- A cushion between a 96-well plate and the plastic holder it rests in, inside a PCR instrument. It has nothing to seal.
- Holder: a flat raised grid, 115 × 79 mm with 5 mm corner radii, pierced by 8 × 12 holes of 7.4 mm at 9 mm pitch, centred on it. The cushion stays on this grid when the holder is washed.
- Plate: its flat underside lies 1 mm above the grid. Its tubes pass through the holes and must stay free.
- Load: the plate with full samples, about 35 g or 0.35 N, and a brief downward pull when the thermal block sinks and the plate comes off it.
- Surroundings: a block at up to 100 °C close below; water and 70% ethanol.
- Quantity: 1,500 a year.

The plate needs a soft rest round its edge, clear of all 96 tubes. A flat frame does this.

- **Outline:** 115 x 79 mm with 5 mm corners, the same as the grid, so it is easily lined up for gluing.
- **Width:** 3 mm. The outermost holes end 4.3 mm inside the grid's edge, so 1.3 mm stays free between frame and holes. A full sheet would need 96 holes of its own, with webs of only 1.6 mm between them.
- **Thickness:** 1 mm fills the gap to the plate. The plate then rests on its rim as well as on its foot, and the pull of the sinking block is spread round the frame.
- **Material:** EPDM rubber withstands water, ethanol and the warmth of the block.
- **Process:** the part is flat and of one thickness, so a steel-rule die cuts it from sheet. At 1,500 a year this saves a rubber mould.

CAD program (build123d, mm):

```python
"""Rim gasket."""

from build123d import *

GRID = (115, 79)
GRID_R = 5
RIM = (3, 1)
CUT = Mode.SUBTRACT


def circles(d, places, mode=CUT):
    with Locations(*places):
        Circle(d / 2, mode=mode)


def windows(size, places=((0, 0),), r=1, mode=CUT):
    with Locations(*places):
        RectangleRounded(*size[:2], r, mode=mode)


outer = GRID
inner = [size - 2 * RIM[0] for size in GRID]
t = RIM[1]
r = GRID_R
holes = ()
d = 0

with BuildPart() as ring:
    with BuildSketch():
        RectangleRounded(*outer[:2], r)
        if inner:
            windows(inner, r=max(r - (outer[0] - inner[0]) / 2, 1))
        if holes:
            circles(d, holes)
    extrude(amount=t)

result = ring.part
```
